Closing the rear of a snap-off knife, this cap must pull off by hand at 10 to 30 N, clip to a pocket, hang on a 2.5 mm hook and help to break off blade segments (9 mm wide, up to 0.43 mm thick, 5 mm long, ends at 60°). With x rearward from the handle's rear end and z up from the track floor, the handle is 18 mm wide there, from z = -2.5 to 3, with a trough 11.4 mm wide and side grooves 13.4 mm wide and 1.2 mm high from z = 0, both running forward to the channel's end at x = -10.5; the channel is 9.8 mm wide inside, and its 0.5 mm floor has a window 2.5 x 6 mm centred at x = -18.4. The slider's 45° tail, whose foot rests at x = -20, must be stopped 0.5 mm further back without pushing the cap off, and its 8.5 mm wide, round-ended button reaches x = -7.2 at z = 3.3; 500,000 yearly.

Latch and clip must flex again and again, so the cap is moulded in acetal, with two side slides for the gap above the clip.

A latch 8.4 mm wide reaches 8.8 mm forward from the boss into the channel. Its barb drops into the window, and a 55° slope on the barb lets a firm pull lift it out. I estimate 20 to 29 N, more if friction is high, so this needs a test. The latch's bevelled tip lies under the slider's sloping tail, so a hard retraction presses the barb in.

Ribs in the grooves guide the cap, and a scoop in the boss clears the button.

The slot for snapping is 1.1 mm wide, 4 mm deep and 12.8 mm long. A segment with its slanted end flat in it needs 9 / sin 60° + 4 / tan 60° = 12.7 mm.

The clip is 25 x 8 x 1.6 mm, and its nub touches the handle's back. A 3 mm hole takes the hook.

The part in CadQuery (millimetres):

```python
"""End cap.

x = 0 is the hanging hole's centre, 1.5 mm behind the handle's rear end; z = 0 is the track floor.
CAP_X and the places of the channel, handle and slider count from the knife's nose.
"""

import cadquery as cq
from math import radians, tan

DRAFT = 1
PLAY = 0.1
WALL = 1.3
EDGE_R = 0.5
LEAD_IN = 1
PITCH = 5
CHANNEL_L = 123.5
SHEET = 0.5
INSIDE = 2.5
FIRST_NOTCH = 35
CATCH_X, CATCH_L, CATCH_W = 115.6, 2.5, 6  # window for the cap's barb
TOP = INSIDE + SHEET
HANDLE_END = 134
REAR_W = 18
MOUTH_W = 11.4
FLOOR = 2
BACK_R = 2
GROOVE_W = 13.4
GROOVE_H = 1.2
BACK = -FLOOR - SHEET
SEAT_END = CHANNEL_L - HANDLE_END
LOCK_NOTCH = 15  # holds the slider when the blade is drawn in
OVERRUN = 0.5
LOCK_X = FIRST_NOTCH + LOCK_NOTCH * PITCH
BASE_END = 4
CAP_X, HANG_D, SEAM = 135.5, 3, 0.3
CAP_FRONT, FLANGE_X = CHANNEL_L + SEAM - CAP_X, HANDLE_END + SEAM - CAP_X
BOSS_W, BOSS_R, BOSS_RAMP = MOUTH_W - 2 * PLAY, 0.7, 3.5
SCOOP_END, SCOOP_W, SCOOP_R, MARK_X, MARK_D = -4.2, 9, 2, -9.2, 2.5
EYE_X, EYE_END, EYE_W, EYE_R = -3.2, 3.5, 6, 1.2
BOSS_Z, BOSS_LOW, DISH_Z, MARK_DEPTH = 4.8, 4, 2.3, 0.25
LATCH_Z, LATCH_W, LATCH_T, LATCH_LAND, LATCH_BEVEL = 2 * PLAY, 8.4, 1.4, 0.3, 0.6
LEAD_ANGLE, HOLD_ANGLE = 35, 55  # of its barb
CORE_W = 3
POCKET_X, POCKET_Y, POCKET_Z, POCKET_L, POCKET_H = -4.3, 3.8, 2.1, 4.5, 1.5
SLOT_X, SLOT_L, SLOT_W, SLOT_DEPTH = 3.6, 12.8, 1.1, 4  # snaps the blade
CLIP_L, CLIP_W, CLIP_T, CLIP_GAP, NUB_L = 25, 8, 1.6, 0.7, 4
LATCH_X = LOCK_X + BASE_END + LATCH_Z + LATCH_LAND + OVERRUN - CAP_X
TRACK = CLIP_T + CLIP_GAP - BACK


def facing(start, end):
    """A workplane at one height that faces another."""
    return cq.Workplane(cq.Plane((0, 0, start), (1, 0, 0), (0, 0, end - start)))


def bullet(flat, tip, width, start, end, radius, all_round=False):
    """A drafted body, square at x = flat and round at x = tip, its edges rounded at the height where it ends."""
    centre = tip - width / 2 if tip > flat else tip + width / 2
    body = (
        facing(start, end)
        .moveTo(centre, width / 2)
        .lineTo(flat, width / 2)
        .lineTo(flat, -width / 2)
        .lineTo(centre, -width / 2)
        .threePointArc((tip, 0), (centre, width / 2))
        .close()
        .extrude(abs(end - start), taper=DRAFT)
    )
    rim = body.faces(">Z" if end > start else "<Z").edges()
    if not all_round:
        rim = rim.edges("not <X" if tip > flat else "not >X")
    return rim.fillet(radius)


def lead_in(front, width, size):
    """Two wedges that take the front corners off a piece, so that it finds its way in."""
    return (
        cq.Workplane("XY")
        .polyline([(front, width / 2 - size), (front + 4 * size, width / 2 + size), (front, width / 2 + size)])
        .close()
        .extrude(BOSS_Z)
        .mirror("XZ", union=True)
    )


# flange, which continues the handle
cap = bullet(FLANGE_X, REAR_W / 2, REAR_W, 0, TOP, EDGE_R)
cap = cap.union(bullet(FLANGE_X, REAR_W / 2, REAR_W, 0, BACK, BACK_R))

# boss, which reaches between the handle's walls and slopes down to the channel
cap = cap.union(bullet(CAP_FRONT, BOSS_W / 2, BOSS_W, LATCH_Z, BOSS_Z, BOSS_R))
reach = BOSS_W / 2 + PLAY
cap = cap.edges(
    cq.selectors.BoxSelector((CAP_FRONT, -reach, TOP - PLAY), (reach, reach, TOP + PLAY), boundingbox=True)
).fillet(EDGE_R)
ramp = (
    cq.Workplane("XZ")
    .polyline([(CAP_FRONT, BOSS_LOW), (CAP_FRONT + BOSS_RAMP, BOSS_Z), (CAP_FRONT, BOSS_Z)])
    .close()
    .extrude(BOSS_W, both=True)
)
cap = cap.cut(ramp).cut(lead_in(CAP_FRONT, BOSS_W, BOSS_R - PLAY))

# scoop for the slider with its round mark, and recess round the hanging hole
cap = cap.cut(bullet(LATCH_X, SCOOP_END, SCOOP_W, BOSS_Z, DISH_Z, SCOOP_R))
cap = cap.cut(bullet(EYE_X, EYE_END, EYE_W, BOSS_Z, DISH_Z, EYE_R, all_round=True))
cap = cap.cut(cq.Workplane("XY", origin=(MARK_X, 0, DISH_Z)).circle(MARK_D / 2).extrude(-MARK_DEPTH))

# tapered latch, whose bevelled tip is the slider's rear stop
root, land = CAP_FRONT + PLAY, LATCH_Z + LATCH_LAND
latch = (
    cq.Workplane("XZ")
    .polyline([
        (LATCH_X, LATCH_Z), (root + WALL, LATCH_Z), (root, DISH_Z - PLAY), (root, LATCH_Z + LATCH_T),
        (LATCH_X + LATCH_BEVEL, land + LATCH_BEVEL), (LATCH_X, land),
    ])
    .close()
    .extrude(LATCH_W / 2, both=True)
    .edges(cq.selectors.NearestToPointSelector((root, 0, LATCH_Z + LATCH_T)))
    .fillet(EDGE_R)
)
cap = cap.union(latch)

# barb, whose slope bears on the edge of the channel's catch and keeps the cap home until it is pulled
hold, lead = 1 / tan(radians(HOLD_ANGLE)), 1 / tan(radians(LEAD_ANGLE))
edge = CATCH_X + CATCH_L / 2 - CAP_X
barb = (
    cq.Workplane("XZ")
    .polyline([
        (edge + LATCH_Z * hold, LATCH_Z), (LATCH_X, LATCH_Z), (LATCH_X + (LATCH_Z + SHEET) * lead, -SHEET),
        (edge - SHEET * hold, -SHEET),
    ])
    .close()
    .extrude(CATCH_W / 2 - EDGE_R, both=True)
)
cap = cap.union(barb)

# ribs, which end against the channel; they touch the grooves only where the latch's thrust
# presses them, above in front and below at the rear, so their play costs the barb no depth
front, rear, floor = CAP_FRONT - SEAM, FLANGE_X + PLAY, SEAT_END * tan(radians(DRAFT / 2))
ribs = (
    cq.Workplane("XZ")
    .polyline([(front, GROOVE_H), (front, LATCH_Z), (rear, floor), (rear, GROOVE_H - PLAY)])
    .close()
    .extrude((GROOVE_W - 3 * PLAY) / 2, both=True)
)
cap = cap.union(ribs).cut(lead_in(front, GROOVE_W - 3 * PLAY, LEAD_IN))

# pocket clip, whose nub lies on the handle's back
tip, inner = FLANGE_X - CLIP_L, BACK - CLIP_GAP
clip = (
    cq.Workplane("XZ")
    .moveTo(tip, inner)
    .lineTo(tip, -TRACK)
    .lineTo(SLOT_X, -TRACK)
    .lineTo(SLOT_X, BACK)
    .lineTo(FLANGE_X, BACK)
    .lineTo(FLANGE_X, inner + EDGE_R)
    .tangentArcPoint((-EDGE_R, -EDGE_R))
    .lineTo(tip + NUB_L, inner)
    .threePointArc((tip + NUB_L / 2, BACK), (tip, inner))
    .close()
    .extrude(CLIP_W, both=True)
    .intersect(bullet(SLOT_X - SLOT_W / 2 - PLAY, tip, CLIP_W, BACK, -TRACK, EDGE_R, all_round=True))
)
cap = cap.union(clip)

# coring beside and behind its root, and the slot that takes a segment of the standard 9 mm blade
core_x, core_y = (FLANGE_X + SLOT_X - SLOT_W / 2) / 2, (CLIP_W + CORE_W + EDGE_R) / 2
coring = (
    facing(BACK, PLAY)
    .pushPoints([(core_x, core_y), (core_x, -core_y)])
    .slot2D(CORE_W, WALL + EDGE_R, 90)
    .moveTo(SLOT_X + WALL + (SLOT_W + WALL) / 2, 0)
    .slot2D(SLOT_L / 2, WALL, 90)
    .extrude(PLAY - BACK, taper=DRAFT)
    .faces(">Z")
    .edges()
    .fillet(EDGE_R)
)
slot = (
    facing(BACK, BACK + SLOT_DEPTH)
    .moveTo(SLOT_X, 0)
    .rect(SLOT_W, SLOT_L)
    .extrude(SLOT_DEPTH, taper=DRAFT / 2)
)
cap = cap.cut(coring).cut(slot)

# coring of the boss's flanks
for side in (1, -1):
    flank = cq.Plane((POCKET_X, side * POCKET_Y, POCKET_Z), (1, 0, 0), (0, side, 0))
    cap = cap.cut(cq.Workplane(flank).slot2D(POCKET_L, POCKET_H).extrude(BOSS_W / 2))

# hanging hole
cap = cap.cut(cq.Workplane("XY").circle(HANG_D / 2).extrude(2 * TRACK, both=True))

result = cap
```
